This panel closes the left side of a desktop robot and gives access to its ports. Measure x to the tail from the shoulder axis, z up from the lower shell's rim, and y outward from the robot's middle.

The lower shell's rim runs along z = 0. The upper shell's edge starts at x = -41.5, leans back 26°, turns with a 20 mm radius and falls 7.5° to the tail, on a line through z = 42 at x = 0; it ends near x = 92.5. The upper shell's edge lies at y = 51.5 and the lower shell's at y = 54.5; the panel is set down on the lower shell, and the upper one closes last, from above. For the panel's hooks the lower shell has four slots in its rim, 8.6 × 1.8 mm and 2 mm deep, centred on y = 50.05 at x = -22, 26, 56 and 83. The upper shell has pairs of ribs behind its edge, notched to 1.7 mm and centred on y = 46.35, at x = 0, 29 and 57.

At x = 0, z = 15 a turning hub passes through: 11.4 in diameter up to y = 50, then 17.5 up to the arm, which sweeps at y = 55.5. Hub and arm are fitted from outside, after the shells are closed.

Socket mouths lie at y = 49, z = 18.2: two USB stacks, 13.1 × 14.3, at x = 58 and 75, and an upright HDMI, 5.6 × 15, at x = 43.5. Plugs must go fully home. No fastener may show. Indoor use, 1,000 a year.

The plugs set the depth. With the outer face at y = 54.5, 1 mm clear of the arm, the mouths lie 5.5 mm down. I sink a recess of 4 mm round all three sockets and thin its floor to 1.2 mm, which leaves 0.3 mm to the sockets. The USB openings are 13.8 × 15 mm, 0.35 mm clear all round.

The hub gets a pocket 5.5 mm deep, which leaves 1 mm behind its flange, and a hole of 13 mm, 0.8 mm clear of the shaft. The pocket runs on toward the tail.

PC-ABS, injection-moulded with a 1.8 mm general wall, takes recess, pocket and openings in one straight draw along y. Because the upper shell closes last, the two shells can hold the panel: seven hooks, 8 mm wide and 1.5 mm thick, reach 1.7 mm behind their edges, four below and three above. No screw is needed.

The part in build123d (millimetres):

```python
"""Left flank. x and z are the brief's; y is reversed, so the outer face lies at y = -54.5."""

import functools
import math
from build123d import *

def sin(a):
    return math.sin(math.radians(a))


def cos(a):
    return math.cos(math.radians(a))


def tan(a):
    return math.tan(math.radians(a))


UNDER_TOP = (Align.CENTER, Align.CENTER, Align.MAX)
WALL, DRAFT, GAP = 1.8, 1, 0.1
AXIS_Z = 15
SEAM_Y, SEAM_NOSE, SEAM_LEAN, SEAM_TOP, SEAM_SLOPE, SEAM_R, SEAM_TAIL = 51.5, -41.5, 26, 42, 7.5, 20, 92.5
TAIL_LEAN = 4
FLANK_Y, FLAT_NOSE, FLAT_LEAN, FLAT_TOP, FLAT_R, FLAT_TAIL, FLANK_BACK = 54.5, -33.5, 38, 37, 14, 91, 49.4
REVEAL = 0.35
POCKET_D, POCKET_RUN, POCKET_DEPTH, POCKET_SCOOP, HUB_HOLE = 20, 21.5, 5.5, 3, 13
RECESS = [(30.5, 2.8), (89.3, 2.8), (87.6, 26.3), (37, 30.8)]
RECESS_FLOOR = [(34, 5.8), (86.3, 5.8), (85, 26.3), (39, 30.2)]
RECESS_DEPTH, RECESS_R = 4, 2
PORT_WALL = 1.2
USB_X, HDMI_X, PORT_Z, USB_CUT, HDMI_CUT = (58, 75), 43.5, 18.2, (13.8, 15), (7.5, 15)
LOW_LUGS, TOP_LUGS, LUG_W, LUG_T, LUG_H, LOW_LUG_Y, TOP_LUG_Y = (-22, 26, 56, 83), (0, 29, 57), 8, 1.5, 1.7, 50.8, 47.1
JACK_X, JACK_AXIS, JACK_HOLE = 74, 5, 11  # the right flank passes the grip of a 5.5 x 2.1 plug
SERVICE_X, SERVICE_HOLE, RECOVERY_X, RECOVERY_AXIS, RECOVERY_HOLE = 46, (13, 7), 58, 0.7, 1.5  # and that of a USB Type-C plug, and a pin
BOARD_TOP = 10
SERVICE_SHELL = (8.94, 3.26)


def across(y):
    """The upright plane at y, facing the left flank."""
    return Plane.XZ.offset(-y)


def side_outline(y, nose, lean, top, radius, tail, low):
    """The flank's figure: a slanted nose, a round shoulder and a top that falls to the tail."""
    x = (nose + top * tan(lean)) / (1 + tan(SEAM_SLOPE) * tan(lean))
    rear = (tail - top * tan(TAIL_LEAN)) / (1 - tan(SEAM_SLOPE) * tan(TAIL_LEAN))
    with BuildSketch(across(y)) as outline:
        Polygon((nose + low * tan(lean), low), (tail - low * tan(TAIL_LEAN), low), (rear, top - rear * tan(SEAM_SLOPE)), (x, top - x * tan(SEAM_SLOPE)), align=None)
        fillet(outline.vertices().sort_by(Axis.Y)[-1], radius)
    return outline.sketch


def seam_outline(y, inset, low, tail_inset=0):
    return side_outline(y, SEAM_NOSE + inset, SEAM_LEAN, SEAM_TOP - inset, SEAM_R - inset, SEAM_TAIL - inset - tail_inset, low)


def flank_room(t):
    """The hollow of the left flank, t behind its outer surface."""
    with BuildPart() as part:
        loft([side_outline(t - FLANK_Y, FLAT_NOSE + 0.2 * t, FLAT_LEAN, FLAT_TOP - 0.2 * t, FLAT_R, FLAT_TAIL - 0.8 * t, -4),
              seam_outline(0.1 - FLANK_BACK, 0.25 * t, -4, 0.5 * t)], ruled=True)
    return part.part


def flank_dents(t, ports):
    """The shoulder's pocket and the sockets' recess, grown by t."""
    with BuildPart() as part:
        ends = []
        for y, scoop, wide in ((FLANK_Y + 0.5, 0, 0.3), (FLANK_Y - POCKET_DEPTH - t, POCKET_SCOOP, 0)):
            with BuildSketch(across(-y), mode=Mode.PRIVATE) as end:
                with Locations(((POCKET_RUN - scoop) / 2, AXIS_Z)):
                    SlotCenterToCenter(POCKET_RUN - scoop, POCKET_D + 2 * t + 2 * wide)
            ends.append(end.sketch)
        loft(ends, ruled=True)
        if ports:
            ends = []
            for y, corners in ((FLANK_Y + 0.01, RECESS), (FLANK_Y - RECESS_DEPTH - t * PORT_WALL / WALL, RECESS_FLOOR)):
                with BuildSketch(across(-y), mode=Mode.PRIVATE) as end:
                    Polygon(*corners, align=None)
                    fillet(end.vertices(), RECESS_R)
                    if t:
                        offset(amount=t * (0.75 if corners is RECESS_FLOOR else 1.2))
                ends.append(end.sketch)
            loft(ends, ruled=True)
    return part.part


def flank_holes(ports):
    with BuildPart() as part:
        with Locations(across(POCKET_DEPTH - FLANK_Y)), Locations((0, AXIS_Z, 1)):
            Cylinder(HUB_HOLE / 2, WALL + 1, align=UNDER_TOP)
        if ports:
            with BuildSketch(across(RECESS_DEPTH - FLANK_Y - 0.5)):
                with Locations(*[(x, PORT_Z) for x in USB_X]):
                    RectangleRounded(*USB_CUT, 0.6)
                with Locations((HDMI_X, PORT_Z)):
                    RectangleRounded(*HDMI_CUT, 0.6)
            extrude(amount=-WALL - 0.5)
        else:
            with BuildSketch(across(-FLANK_Y)):
                with Locations((JACK_X, BOARD_TOP + JACK_AXIS)):
                    Circle(JACK_HOLE / 2)
                with Locations((SERVICE_X, BOARD_TOP + SERVICE_SHELL[1] / 2)):
                    RectangleRounded(*SERVICE_HOLE, 2)
                with Locations((RECOVERY_X, BOARD_TOP + RECOVERY_AXIS)):
                    Circle(RECOVERY_HOLE / 2)
            extrude(amount=-WALL)
    return part.part


def lug_planes():
    """For each of the flank's hooks: a plane on the hook's outer face, at the flank's edge, with y pointing off the flank."""
    low = [Plane((x, -LOW_LUG_Y, 0), x_dir=(-1, 0, 0), z_dir=(0, -1, 0)) for x in LOW_LUGS]
    top = [Plane((x, -TOP_LUG_Y, SEAM_TOP - GAP - x * tan(SEAM_SLOPE)), x_dir=(cos(SEAM_SLOPE), 0, -sin(SEAM_SLOPE)), z_dir=(0, -1, 0)) for x in TOP_LUGS]
    return low + top


@functools.cache
def flank(ports):
    with BuildPart() as body:
        loft([side_outline(-FLANK_Y, FLAT_NOSE + GAP, FLAT_LEAN, FLAT_TOP, FLAT_R, FLAT_TAIL, 0), seam_outline(-SEAM_Y, REVEAL, 0), seam_outline(-FLANK_BACK, GAP, 0)], ruled=True)
    with BuildPart() as backing:
        add(flank_dents(WALL, ports))
        extrude(seam_outline(-FLANK_Y, 2, 0.6), 12, dir=(0, 1, 0), mode=Mode.INTERSECT)
    with BuildPart() as room:
        add(flank_room(WALL))
        add(backing.part, mode=Mode.SUBTRACT)
    with BuildPart() as part:
        add(backing.part)
        split(bisect_by=across(-SEAM_Y), keep=Keep.BOTTOM)
        add(body.part)
        add(room.part, mode=Mode.SUBTRACT)
        for plane in lug_planes():
            reach = (FLANK_Y - 1.2 if plane.origin.Z == 0 else SEAM_Y - 0.6) + plane.origin.Y
            with BuildSketch(Plane(plane.origin, x_dir=plane.y_dir, z_dir=plane.x_dir)):
                Polygon((LUG_H, 0), (0, 0), (-reach * tan(DRAFT), reach), (-WALL, reach), (0.1 - WALL, -LUG_T), (LUG_H, -LUG_T), align=None)
            extrude(amount=LUG_W / 2, both=True)
        add(flank_dents(0, ports), mode=Mode.SUBTRACT)
        add(flank_holes(ports), mode=Mode.SUBTRACT)
    return part.part


result = flank(True)
```
